- Carries a toy quadcopter's propeller at the top and its gear wheel at the bottom, and turns in two plain bushes.
- Datum: the face on which the wheel's lower end rests, z up.
- Wheel: bore 2.02 mm, z = 0 to 6.45. A washer with a 2.2 mm hole lies on it.
- Bushes: 2 mm bore, z = 7 to 10.5 and z = 22 to 25.5. The shaft is fitted from below, with the wheel already on.
- Propeller: hub bore 2 mm, from z = 25.75 to its floor at z = 36.6. The bore's end has a flat 0.77 mm from the axis. A 1.2 mm screw crosses the hub at z = 35, square to the flat.
- Torque 7.3 mN m, lift 0.5 N, up to 4,780 rpm.
- A blade strike: 25 N sideways at z = 37.5.
- Damp grass now and then. 400,000 a year.

A blade strike bends the shaft hardest where it leaves the upper bush: 25 x 12 = 300 N mm. On a solid 1.96 mm pin that is 300 / 0.74 = 405 MPa. Hard-drawn 304 wire takes this, and doesn't rust in wet grass.

Heading suits 400,000 a year, because it forms the shoulder without cutting. The head is 3.2 mm across and 0.8 mm thick, and lifts the wheel from below. Above it, a knurled seat 2.1 mm across and 5.5 mm long grips the wheel's bore. Everything past the seat is ground to 1.96 mm, so the washer and both bushes slide over it.

At the top, a flat 4 mm long and 0.75 mm from the axis turns the propeller to its screw hole. That hole is 1.3 mm, a large part of the section, so it lies 1.6 mm from the end, where a strike bends the shaft least. It is drilled in a jig that locates on the shaft's end and flat, as the propeller's hub does, because the 1.2 mm screw has only 0.05 mm of play each way.

The model, in build123d:

```python
"""Rotor shaft. A solid pin. Its head carries the lift, and the wheel is pressed onto the knurled seat above it. The flat clocks the propeller to the cross hole,
which lies at the very end, where a blade's strike bends the shaft least: hole and journal both bear 25 N at the blades.
The knurl is drawn as a plain cylinder over its ridges, and the radius under the head as a cone."""

from build123d import *

SHAFT_D = 1.96
SHAFT_L = 36.6
SHAFT_CHAMFER = 0.15
HEAD_D, HEAD_T, SEAT_D, SEAT_L, SEAT_CONE = 3.2, 0.8, 2.1, 5.5, 0.2
FLAT, FLAT_L, CROSS_HOLE, CROSS_END = 0.75, 4, 1.3, 1.6


def shaft_head():
    """The head and its radius, as (radius, height) from the axis."""
    return [(0, -HEAD_T), (HEAD_D / 2 - 0.2, -HEAD_T), (HEAD_D / 2, 0.2 - HEAD_T), (HEAD_D / 2, 0), (SEAT_D / 2 + 0.15, 0), (SEAT_D / 2, 0.15)]


def shaft_journal():
    """The ground length, as (radius, height) from the seat up."""
    r = SHAFT_D / 2
    return [(SEAT_D / 2, SEAT_L), (r, SEAT_L + SEAT_CONE), (r, SHAFT_L - SHAFT_CHAMFER), (r - SHAFT_CHAMFER, SHAFT_L)]


with BuildPart() as shaft:
    with BuildSketch(Plane.XZ):
        Polygon(*shaft_head(), *shaft_journal(), (0, SHAFT_L), align=None)
    revolve(axis=Axis.Z)
    with Locations((0, FLAT, SHAFT_L)):
        Box(SHAFT_D, 1, FLAT_L, align=(Align.CENTER, Align.MIN, Align.MAX), mode=Mode.SUBTRACT)
    with Locations((0, 0, SHAFT_L - CROSS_END)):
        Cylinder(CROSS_HOLE / 2, 2 * SHAFT_D, rotation=(90, 0, 0), mode=Mode.SUBTRACT)

result = shaft.part
```
